Our toy quadcopter talks to a phone at 2.44 GHz and needs 15 m of range indoors. Design its antenna, 50,000 a year.

It is soldered into a 0.8 mm hole in a circuit board 0.8 mm thick. Put the origin at that hole, on the board's top face, with y pointing to the tail. The board's copper and a battery lie below, so the radiating length should get well away from them.

The way up is a window in a plastic deck: x from −1.3 to 6.1 mm, y from −1.1 to 16.3 mm. Above it is a plastic cover whose inside is just over 10 mm from the board. Nothing else supports the antenna, and it must keep its shape through crashes and when the cover is off.

A quarter wave at 2.44 GHz is 300 / 2.44 / 4 = 30.7 mm, three times the height under the cover. So the antenna has to be folded.

I bend it from 0.6 mm brass wire, which stands by itself, and tin it for soldering. It rises 9.5 mm, then runs 11.5 mm back, 4.8 mm across and 5 mm forward, all at that height. This keeps the folded length as far from the copper as the cover allows, and inside the window's outline. With 1 mm bends the wire above the board measures about 29.5 mm, close to the quarter wave; the match is to be tuned on the first boards.

The tail reaches 1.4 mm down, through the board and 0.6 mm beyond for the solder. All three bends have the same radius, so one forming tool does them.

The model, in CadQuery:

```python
"""Antenna. It rises through the deck's window into the canopy, clear of battery and boards. Its origin is where it leaves the main board's top."""

import cadquery as cq

BOARD_T = 0.8
ANTENNA_D = 0.6
ANTENNA_R = 1
ANTENNA_LEGS = (9.5, 11.5, 4.8, 5)  # up from the board, back, across and forward: a quarter wave at 2.44 GHz
ANTENNA_TAIL = BOARD_T + 0.6

up, back, across, forward = ANTENNA_LEGS
path = cq.Wire.makePolygon(
    [(0, 0, -ANTENNA_TAIL), (0, 0, up), (0, back, up), (across, back, up), (across, back - forward, up)]
).fillet(ANTENNA_R)
wire = cq.Workplane("XY").workplane(offset=-ANTENNA_TAIL).circle(ANTENNA_D / 2).sweep(path)

result = wire
```
